Outermost of three concentric shafts in a robot's forearm; it turns the wrist's roll reducer from a gear at the elbow. Positions are millimetres behind the wrist centre.

- Reducer input: 25 mm bore with a keyway 3 mm wide and 1.95 mm deep for a 3 × 3 key, 170.5 to 200; the shaft must slide in it.
- Elbow: oil seal 25 × 35 × 7 from 871.5, ball bearing 25 × 37 × 7 from 879, gear with 25 mm bore and the same keyway from 886 to 902.
- Inside: a 15.8 mm tube. It enters from the front with a ball bearing on it, 21 mm outside and 4 mm wide, which ends up at 290 and moves 1.5 mm each way.
- Inside the rear end: a flanged bearing, 21 mm outside, and an oil seal, 21 × 3.
- Narrowest passage outside: 31 mm.
- 3.2 N m at 3,655 rpm.
- 300 a year.

Drawn 42CrMo4 tube, 25.4 mm with a 2.6 mm wall, is nearly the finished shaft. It is sawn to 733 mm, and its long middle stays as drawn. Between reducer and elbow bearing it would whirl near 8,600 rpm, more than twice its speed.

Only the working places are ground: 24.99 mm outside at both ends, so that reducer and bearing slide on, and 21 mm inside. The front bore runs 125 mm deep, because the inner tube's bearing must slide down to 290 and still move. The rear bore holds bearing and seal. The seal's land outside is induction-hardened.

Two 3 mm key seats, 1.2 mm deep, carry the torque, and a circlip groove holds the gear. The front seat leaves just 0.8 mm of wall over the ground bore. At 3.2 N m the key pushes with about 256 N, so that is accepted as the thinnest place.

The model, in CadQuery:

```python
"""A4 shaft."""

import cadquery as cq

FOREARM = 860
TIGHT = 0.008
SLIDE = 0.01
BEARINGS = {"6702": (15, 21, 4), "6805": (25, 37, 7)}  # ISO 15
FLANGES = {"6702": (22.5, 0.8)}  # of the flanged kind, F6702
CIRCLIPS, GROOVE_UNDER = {25: (23.9, 1.2)}, 0.04  # DIN 471: groove, thickness; the grooves are cut inside their minus tolerance
SEALS = {"A4 shaft": (25, 35, 7), "A5 shaft": (15, 21, 3)}  # shaft, bore, width
KEYS = {25: (3, 10, 1.2)}  # DIN 6885 keys: width, length, depth in the shaft
WRIST_FACE = 12
SPURS = {"A4": {"rear": -42, "shaft": 25}, "A5": {"rear": -61, "shaft": 15}}
WHEEL_NOSE, WHEEL_KEY = 4, 9
REAR_BEARINGS = {"A4": "6805", "A5": "6702"}
SHAFTS = {"A4": {"stock": 25.4, "wall": 2.6, "front": 172, "rear": FOREARM + 45, "key": 185, "seat": 202}}
STEADY = "6702"
STEADY_Z = 290
END_FLOAT, BORE_LEAD = 1.5, 0.5


def spun(points):
    """The solid that an outline of (diameter, z) sweeps about Z."""
    return cq.Workplane("XZ").polyline([(d / 2, z) for d, z in points]).close().revolve(360, (0, 0), (0, 1))


def grooved(shaft, z):
    """The ring to cut for a circlip groove that starts at z."""
    d, width = CIRCLIPS[shaft][0] - GROOVE_UNDER, CIRCLIPS[shaft][1] + 0.1
    return cq.Workplane("XY", origin=(0, 0, z)).circle(shaft / 2 + 1).circle(d / 2).extrude(width)


def housing_for(code, fit=-TIGHT):
    """Bore and depth of a bearing's seat."""
    return BEARINGS[code][1] + fit, BEARINGS[code][2]


def keyseat(shaft, z):
    width, length, depth = KEYS[shaft]
    return cq.Workplane("YZ", origin=(shaft / 2 + 0.5, 0, z)).slot2D(length, width, 90).extrude(-(depth + 0.5))


def wheel_back(axis):
    return FOREARM - SPURS[axis]["rear"]


def rear_seats(axis):
    """Where the seal and the bearing at a wrist shaft's rear end begin."""
    bearing_z = wheel_back(axis) - WRIST_FACE - WHEEL_NOSE - BEARINGS[REAR_BEARINGS[axis]][2]
    return bearing_z - SEALS[f"{axis} shaft"][2] - 0.5, bearing_z


shaft, nominal = SHAFTS["A4"], SPURS["A4"]["shaft"]
front, rear, stock = shaft["front"], shaft["rear"], shaft["stock"]
d, (mouth, width) = nominal - SLIDE, housing_for(STEADY, SLIDE)
back, ground_to = wheel_back("A4"), rear_seats("A4")[0] - 1

# A drawn tube, ground to its outline, with a key seat at each end
tube = (
    spun([
        (0, front), (d, front), (d, shaft["seat"]), (stock, shaft["seat"]),
        (stock, ground_to), (d, ground_to), (d, rear), (0, rear),
    ])
    .faces("<Z or >Z").edges().chamfer(0.3)
    .cut(cq.Workplane("XY", origin=(0, 0, front)).circle(stock / 2 - shaft["wall"]).extrude(rear - front))
    .cut(keyseat(nominal, shaft["key"]))
    .cut(keyseat(nominal, back - WHEEL_KEY))
    .cut(grooved(nominal, back))
)

# Front bore, with a lead-in, for the steady bearing
bore_end = STEADY_Z + width + 2 * END_FLOAT
tube = tube.cut(spun([
    (0, front), (mouth + 2 * BORE_LEAD, front), (mouth, front + BORE_LEAD), (mouth, bore_end), (0, bore_end),
]))

# In the rear end: a shoulder for the flange of the next shaft's bearing, a lead-in,
# and the seat of the bearing and of the seal behind it
flange, thick = FLANGES[REAR_BEARINGS["A5"]]
seat_d, seat_end = housing_for(REAR_BEARINGS["A5"])[0], rear_seats("A5")[0]
tube = tube.cut(spun([
    (0, seat_end), (seat_d, seat_end), (seat_d, rear - thick - BORE_LEAD),
    (seat_d + 0.6 * BORE_LEAD, rear - thick), (flange + 0.2, rear - thick), (flange + 0.2, rear), (0, rear),
]))

result = tube
```
